Each wheel fork of a rover is turned by a gear fixed round its kingpin. Four are needed a year, as light as is sensible. Heights are from the fork head's top face.

- Kingpin: 20 mm, with a flange flush in the head. Four M4 threads lie below the flange, on a 34 mm circle at 45°.
- Pinion: 20 teeth, module 1.5, 20° pressure angle, at 3 to 12 mm height and 52.5 mm from the axis. Ratio 2.5:1.
- A fixed dust pan fills 1 to 2.2 mm, with a 47.5 mm hole.
- The fixed deck's underside is at 13 mm, with a 32 mm hole round the kingpin. Its stop slot, 5 mm wide and 4 mm deep at 29 mm radius, takes a 4 × 12 hardened pin carried by the gear.
- The kingpin bearing's inner ring, at 15 mm, must be clamped by this part.
- Torque: 10.7 N·m peak, also against the stop.
- Free radius: 40.3 mm, at a screw post of the dust pan. Some fine dust.

The ratio and the centre distance give 50 teeth. At 37.5 mm pitch radius the peak torque is 285 N on a tooth. With a 9 mm face and a form factor of 0.41, that bends the tooth to 285/(9 × 1.5 × 0.41) = 51 MPa. Aluminium 7075 carries this easily, at about a third of steel's weight. Hard anodising protects the flanks from wear by dust. The bore and the stop pin's hole are masked, as a layer 0.05 mm thick would narrow each by about 0.05 mm, and the bore would no longer pass the kingpin.

The blank is turned, then hobbed on its own bore so that the teeth run true to the kingpin. A 46 mm hub lifts the teeth 3 mm, over the dust pan, and passes through the pan's hole. On top, a 25 mm boss reaches up to the bearing and touches only the inner ring.

Four M4 screw heads sink 4.5 mm into counterbores, clear of the deck 1 mm above. The stop pin is pressed into a 3.98 mm hole at 29 mm radius.

CAD program (FreeCAD, mm):

```python
"""Steering gear. z is measured from the floor: the fork head's top face is at z = 263."""

import math
import FreeCAD as App
import Part
from FreeCAD import Vector

LEAD = 0.5  # lead-in chamfer
CLEAR = {3: 3.4, 4: 4.5, 5: 5.5, 6: 6.6, 8: 8.4}


def ring(radius, count, start=0):
    """Points evenly spaced on a circle."""
    return [polar(radius, start + 360 * k / count) for k in range(count)]


def polar(radius, degrees):
    return Vector(radius * math.cos(math.radians(degrees)), radius * math.sin(math.radians(degrees)), 0)


FORK_TOP = 263
KINGPIN_D = 20
KINGPIN_SCREWS = ring(17, 4, 45)
MODULE = 1.5
GEAR_TEETH = 50
BACKLASH = 0.1
GEAR_Z, GEAR_W, GEAR_CBORE, GEAR_HUB = 266, 9, 4.5, 46
DECK_Z = 276
LIP = 2
KING_BEARING_Z = DECK_Z + LIP
STOP_R = 29
STOP_PIN = (4, 12)


def cylinder(d, low, high):
    """A cylinder on the z axis between two heights."""
    return Part.makeCylinder(d / 2, high - low, Vector(0, 0, low))


def holes(z, points, d, depth):
    """Flat-bottomed holes down from the height z."""
    return [Part.makeCylinder(d / 2, depth, p + Vector(0, 0, z - depth)) for p in points]


def gear(module, teeth, backlash, pressure=20, phase=0):
    """Involute spur teeth, the first one at the angle phase."""
    pitch, alpha = module * teeth / 2, math.radians(pressure)
    base, root, tip = pitch * math.cos(alpha), pitch - 1.25 * module, pitch + module

    def involute(a):
        return math.tan(a) - a

    def half(r):
        return math.degrees((math.pi * module / 2 - backlash) / (2 * pitch) + involute(alpha) - involute(math.acos(base / r)))

    edges = []
    for mid in (phase + 360 * k / teeth for k in range(teeth)):
        for points in (
            [polar(r, mid - half(r)) for r in (root, pitch, tip)],
            [polar(tip, mid + side * half(tip)) for side in (-1, 0, 1)],
            [polar(r, mid + half(r)) for r in (tip, pitch, root)],
            [polar(root, mid + half(root)), polar(root, mid + 180 / teeth), polar(root, mid + 360 / teeth - half(root))],
        ):
            edges.append(Part.Arc(*points).toShape())
    return Part.Face(Part.Wire(edges))


teeth = gear(MODULE, GEAR_TEETH, BACKLASH)
teeth.translate(Vector(0, 0, GEAR_Z))
wheel = teeth.extrude(Vector(0, 0, GEAR_W))
wheel = wheel.multiFuse([
    cylinder(GEAR_HUB, FORK_TOP, GEAR_Z),
    cylinder(25, GEAR_Z + GEAR_W, KING_BEARING_Z),
]).removeSplitter()

bore = (KINGPIN_D + 0.02) / 2
cuts = [
    cylinder(2 * bore, FORK_TOP, KING_BEARING_Z),
    Part.makeCone(bore + LEAD, bore, LEAD, Vector(0, 0, FORK_TOP)),
    Part.makeCone(bore, bore + LEAD, LEAD, Vector(0, 0, KING_BEARING_Z - LEAD)),
]
cuts += holes(GEAR_Z + GEAR_W, KINGPIN_SCREWS, CLEAR[4], GEAR_Z + GEAR_W - FORK_TOP)
cuts += holes(GEAR_Z + GEAR_W, KINGPIN_SCREWS, 7.5, GEAR_CBORE)
cuts += holes(GEAR_Z + GEAR_W, [Vector(0, -STOP_R, 0)], STOP_PIN[0] - 0.02, GEAR_W)
for tool in cuts:
    wheel = wheel.cut(tool)

result = wheel.removeSplitter()
Part.show(result)
```
